A door loader's carriage rolls on two raised side beams. This leg holds up the front end of one beam.

Heights are from the floor, sideways positions from the leg's centre line.

- Below: a foot plate, 150 × 110 mm, top at 10 mm.
- Above: a rail 75 mm wide, underside at 760 mm, its end flush with the leg's front.
- Behind: a beam 50 mm wide and 150 mm high butts on the leg 37.5 mm behind its centre, top at 760 mm, outer side 37.5 mm outboard. A 40 mm square brace meets the same face, top at 312 mm, centred 7.5 mm outboard.
- On one leg of each pair a guard's plate also bears on the front face above 712 mm.
- Load: 2.0 kN down, and 0.8 kN along the rail when the carriage hits its buffer.
- Indoors, sawdust. 60 a year.

The rail is 75 mm wide and the beam must end flush with the leg's outer side, so a 75 mm square tube lines up with both. Its corners and the rail's are rounded to 8 mm, so the beam's outer wall, and the leg's own side walls under the rail, meet a round and not a flat. The gap there opens from 1 to 8 mm across the 4 mm wall, and the weld has to fill it. I saw it from S235 tube with a 4 mm wall, 750 mm long, to fill the height between foot plate and rail.

Weight hardly matters: 2.0 kN on 1,095 mm² is under 2 MPa. The buffer decides more. If the leg took 0.8 kN at its top as a plain cantilever, 0.8 × 750 = 600 N m on 24,100 mm³ would give 25 MPa, and the brace lowers that.

All joints are welded, which closes the tube at both ends. A 7 mm hole in the rear wall, 40 mm above the lower end, lets the hot air out. It lies well below the brace.

CAD program (build123d, mm):

```python
"""Front leg."""

from build123d import *

VENT = 7  # lets air out of a tube that is welded shut
RAIL = (75, 75, 4)
RAIL_TOP = 835
RAIL_UNDER = RAIL_TOP - RAIL[1]
FLOOR_PLATE = 10
X, Y, Z = Vector(1, 0, 0), Vector(0, 1, 0), Vector(0, 0, 1)
WAY = {"X": X, "Y": Y, "Z": Z}
CUT = Mode.SUBTRACT
FAR = 3100


def across(axis, at):
    return {"X": Plane.YZ.offset(at), "Y": Plane.XZ.offset(-at), "Z": Plane.XY.offset(at)}[axis]


def pull(sketch, axis, span, mode=Mode.ADD):
    extrude(sketch.sketch, amount=span[1] - span[0], dir=WAY[axis], mode=mode)


def tube(axis, section, span, centre=(0, 0)):
    wide, high, wall = section
    with BuildSketch(across(axis, span[0])) as sketch:
        with Locations(centre):
            RectangleRounded(wide, high, 2 * wall)
            RectangleRounded(wide - 2 * wall, high - 2 * wall, wall, mode=CUT)
    pull(sketch, axis, span)


def rounds(axis, d, span, points=((0, 0),), mode=Mode.ADD):
    with BuildSketch(across(axis, span[0])) as sketch:
        with Locations(*points):
            Circle(d / 2)
    pull(sketch, axis, span, mode)


def holes(axis, d, points=((0, 0),), span=(-FAR, FAR)):
    rounds(axis, d, span, points, CUT)


axis = "Z"
section = RAIL
span = (FLOOR_PLATE, RAIL_UNDER)
vent = "Y"

with BuildPart() as part:
    tube(axis, section, span)
    if vent:
        spot = (0, span[0] + 40) if axis == "Z" or (axis, vent) == ("Y", "Z") else (span[0] + 40, 0)
        holes(vent, VENT, [spot], (0, FAR) if vent == "Y" else (-FAR, 0))

result = part.part
```
